A small spindle runs in two ball bearings that must have no end play, and this part sets their preload and keeps it through reversing work; 2,000 a year. It sits on the spindle's M12 x 1 thread between a pulley, whose face is the datum, and the rear bearing, whose inner ring begins 12.5 mm away. The full thread runs from 2.5 to 11 mm. The inner ring is 17.1 mm across, the seal starts at 17.7 mm, and the bearing lies 1 mm deep in a fixed housing with a 28 mm bore. The spindle's 12 mm bearing seat begins level with that ring's rear face, and two circlips in the housing, between the bearings, take their thrust. The pulley is fitted afterwards and must find a stop here. The fitter needs to feel a drag of 0.02 N m while setting it, and then fix that setting without harming the thread.

Setting by feel asks for a fine thread and a face square to it, so I cut the thread and the bearing nose in one holding. Free-cutting steel turns quickly and is nickel plated.

The part is 12.5 mm long and fills the gap, so its back is the pulley's stop. The nose is 16.5 mm across, which touches the inner ring and stays off the seal. It is 2 mm long and keeps the 22 mm body 1 mm clear of the housing.

The nut must not run out of travel before the end play is gone. With only a 0.3 mm chamfer at the nose, its thread would strike the end of the spindle's bearing seat 0.3 mm past its drawn place. Bearings 0.12 mm narrow and circlips 0.06 mm thin, both within tolerance, and about 0.1 mm of play ask for 2 x 0.12 + 2 x 0.06 + 0.1 = 0.46 mm. So the bore is opened to 12.5 mm for the last 1 mm at the nose, where the spindle has no thread to lose, and the nut can run on by more than 1 mm.

Two 2.5 mm holes on a 17 mm circle take a face spanner from the open rear, before the pulley goes on. An M3 hole 6 mm from the back meets full thread. It takes a screw with a brass tip, which locks the setting and leaves the thread unmarked.

The part in CadQuery (millimetres):

```python
"""Spindle nut. Its nose bears on the rear bearing's inner ring, and the pulley on its back."""

import math
import cadquery as cq

PULLEY_X = 4
HOUSING_X = 30
EDGE, LEAD_IN = 0.3, 0.5  # edge break at the nose's mouth; chamfer on the body's front rim
MAIN_BEARING = (12, 28, 8, 17.1, 17.7)  # 6001: bore, outside, width, over the inner ring, inside the seals
BEARING_AT = (1, 39)  # from the housing's rear face
JOURNAL_D = MAIN_BEARING[0]
ABUTMENT_D = 16.5
NUT_D, NUT_NOSE = 22, 2
NUT_THREAD = JOURNAL_D
NUT_MOUTH_D, NUT_MOUTH_L = 12.5, 1  # passes over the end of the spindle's bearing seat, so that the nut can take up all end play
NUT_PIN, NUT_PIN_R, NUT_PIN_DEEP, NUT_PIN_ANGLES = 2.5, 8.5, 4, (90, 270)  # for a face spanner
NUT_SCREW = 3
NUT_SCREW_AT = 6
PULLEY_FLANGE_T = 2
PULLEY_FACE = 10.5


def polar(radius, angle):
    return radius * math.cos(math.radians(angle)), radius * math.sin(math.radians(angle))


PULLEY_L = 2 * PULLEY_FLANGE_T + PULLEY_FACE
REAR_BEARING_X = HOUSING_X + BEARING_AT[0]
NUT_X = PULLEY_X + PULLEY_L
NUT_L = REAR_BEARING_X - NUT_X

NUT_PROFILE = [(NUT_D / 2, 0), (NUT_D / 2, NUT_L - NUT_NOSE - LEAD_IN), (NUT_D / 2 - LEAD_IN, NUT_L - NUT_NOSE), (ABUTMENT_D / 2, NUT_L - NUT_NOSE), (ABUTMENT_D / 2, NUT_L)]
NUT_BORE_PROFILE = [(NUT_THREAD / 2, 0), (NUT_THREAD / 2, NUT_L - NUT_MOUTH_L - (NUT_MOUTH_D - NUT_THREAD) / 2), (NUT_MOUTH_D / 2, NUT_L - NUT_MOUTH_L),
                    (NUT_MOUTH_D / 2, NUT_L - EDGE), (NUT_MOUTH_D / 2 + EDGE, NUT_L)]

pin_holes = (
    cq.Workplane("XY")
    .pushPoints([polar(NUT_PIN_R, angle) for angle in NUT_PIN_ANGLES])
    .circle(NUT_PIN / 2)
    .extrude(NUT_PIN_DEEP)
)
screw_hole = (
    cq.Workplane("YZ", origin=(NUT_D / 2, 0, NUT_SCREW_AT))
    .circle(NUT_SCREW / 2)
    .extrude(-(NUT_D / 2 - NUT_THREAD / 4))
)

nut = (
    cq.Workplane("XZ")
    .polyline(NUT_PROFILE + NUT_BORE_PROFILE[::-1])
    .close()
    .revolve(360, (0, 0, 0), (0, 1, 0))
    .cut(pin_holes)
    .cut(screw_hole)
)

result = nut
```
